A linear motor in a robot's head nods it by pushing against a fixed point on the neck. This part is that point. Datum: nodding axis; y backward, z up, x across.

- It stands on a disc at z = −15, held from below by M3 screws at x = 7.5, y = 24 and 46.
- The motor's spindle carries a 4 mm ground pin along x. It moves level at z = −8, between y = 33.0 and 37.6, and must stay free over that whole run.
- Along the pin there is room from x = 4 to x = 12.
- The head's flat plate has its underside 15 mm above the axis when level. This part must stop it at 20 to 21.5 degrees nose up, when its rear sinks; the plate is whole from y = 42 back.
- Thrust 30 N, to and fro; little play wanted.
- Sight: visible through a clear globe. Quantity: 40 a year.

The pin's slot and the stop have to hold their places to about a tenth, so I mill the lug from aluminium. It is anodised black, since visitors see it.

It is 6 mm thick, from x = 4.5 to 10.5, which leaves 0.5 mm to the spindle and 1.5 mm to the pin's head. The slot is 4.1 mm wide. That play is 0.1 mm on a lever of about 34 mm, or 0.17 degrees. Its end centres lie at y = 32 and 40, so the pin stays 1 mm and 2.4 mm away from them.

The height of 13.5 mm comes from the stop: with its top corners rounded to 4 mm, the rear one meets the plate at 20.8 degrees. Above the slot 4.4 mm of metal remains, and 30 N there makes only 2 to 3 MPa.

The part in CadQuery (millimetres):

```python
"""Slotted lug. The tilt spindle's pin runs in its slot, and reaches neither end; its rear corner stops the head's upward tilt.

It is drawn lying on its side: x here is the brief's y, y is the brief's z, and z = 0 is the brief's x = 4.5.
"""

import cadquery as cq

PITCH = {2: 0.4, 3: 0.5, 4: 0.7, 5: 0.8, 6: 1, 8: 1.25}
TAP_DRILL = {2: 1.6, 3: 2.5, 4: 3.3, 5: 4.2, 6: 5, 8: 6.8}

PAN_SHAFT_Z1 = 1306
TILT_Z = 1325
DISC_T = 4
CHEEK_DROP = TILT_Z - PAN_SHAFT_Z1 - DISC_T
SLOT_Z = -8
SLOT_Y = (32, 40)
FORK_T = 6
FORK_SCREWS = (24, 46)
FORK_H = 13.5  # the head plate lands on the slotted lug at 20.8 degrees up


def tap(body, plane, places, d, depth):
    """A blind thread; its drill goes three pitches further."""
    return (
        body.copyWorkplane(plane)
        .pushPoints(places)
        .hole(d, depth)
        .pushPoints(places)
        .hole(TAP_DRILL[d], depth + 3 * PITCH[d])
    )


slot = (
    cq.Workplane("XY")
    .center(sum(SLOT_Y) / 2, SLOT_Z)
    .slot2D(SLOT_Y[1] - SLOT_Y[0] + 4.1, 4.1)
    .extrude(FORK_T)
)

lug = (
    cq.Workplane("XY", origin=(sum(FORK_SCREWS) / 2, -CHEEK_DROP, 0))
    .box(FORK_SCREWS[1] - FORK_SCREWS[0] + 7, FORK_H, FORK_T, centered=(True, False, False))
    .edges("|Z and >Y")
    .fillet(4)
    .cut(slot)
)
underside = cq.Workplane("XZ", origin=(0, -CHEEK_DROP, FORK_T / 2))
lug = tap(lug, underside, [(x, 0) for x in FORK_SCREWS], 3, 5)

result = lug
```
